- Two of these stop a launcher that hangs on a table's end from tipping; each reaches under the table and presses up.
- Datum: the leg's turning axis, with z 0 at the table's top.
- Upper end: turns in a socket from z -27 to 8, bore 9.7 at the top and 10.4 at the bottom. It hangs there by an M6 x 12 screw with a 12 mm washer.
- Table's end: 14.5 mm from the axis. Tops are 9 to 25 mm thick.
- Foot: bought levelling screw, M6 x 30, with a pad 8 high.
- Worst load: 152 N down on the pad. The foot should bear at least 100 mm inside the table's end.
- Swings 178° by hand to stow, over a cable plug whose top is at z -117, 34 mm from the axis.
- Handled daily in hire use.
- 2,000 a year.

One rod, bent twice into a J, does the whole job without a weld. It reaches 120 mm from its axis, which puts the pad 105 mm inside the table's end.

That reach sets the diameter. 152 N x 120 mm is 18.2 N m, and a 9.525 mm rod has a section modulus of 85 mm³: 215 MPa, against 355 for S355. The pad gives way by about 3 mm under this load.

The tip ends at z -39. On a 25 mm top the levelling screw goes 24 mm into its 26 mm thread; on a 9 mm top 8 mm still hold. After the 25 mm bend there are 36 mm of straight rod, enough for that thread. This puts the level run at z -100, and its underside passes 12 mm over the plug.

Both ends are tapped in a jig after bending. Powder coat covers the steel against daily handling. The top 30 mm are masked and stay bare, with a little grease: the rod has only 0.2 mm of play at the top of its socket, and a coat of 0.1 mm a side would fill it.

The model, in build123d:

```python
"""Leg. The z axis is its turning axis; the table's top, z 0 in the brief, lies at z 254 here."""

from build123d import *

Z = Vector(0, 0, 1)
UP = (Align.CENTER, Align.CENTER, Align.MIN)


def at(origin, z, x=None):
    """A place whose z axis points along z."""
    return Plane(origin, x_dir=x, z_dir=z).location


LEG_D = 9.525
LEG_TOP = 262
LEG_RUN_Z = 154
LEG_REACH = 120
LEG_BEND = 25
LEG_TIP = 215


def hole(start, along, d, depth, tap=False):
    """A hole that is drilled after moulding, cutting or bending; a tapped one is given by its thread."""
    return {"at": Vector(start), "along": Vector(along).normalized(), "d": d, "depth": depth, "tap": tap}


def drill(holes):
    for h in holes:
        with Locations(at(h["at"], h["along"])):
            Cylinder(h["d"] / 2, h["depth"], align=UP, mode=Mode.SUBTRACT)


LEG_PATH = (0, 0, LEG_TOP), (0, 0, LEG_RUN_Z), (LEG_REACH, 0, LEG_RUN_Z), (LEG_REACH, 0, LEG_TIP)
LEG_HOLES = [hole(LEG_PATH[0], -Z, 6, 13, True), hole(LEG_PATH[-1], -Z, 6, 26, True)]

with BuildPart() as leg:
    with BuildLine():
        FilletPolyline(*LEG_PATH, radius=LEG_BEND)
    with BuildSketch(Plane.XY.offset(LEG_TOP)):
        Circle(LEG_D / 2)
    sweep()
    drill([*LEG_HOLES, *(hole(h["at"], -Z, 5, h["depth"] + 2) for h in LEG_HOLES)])

result = leg.part
```
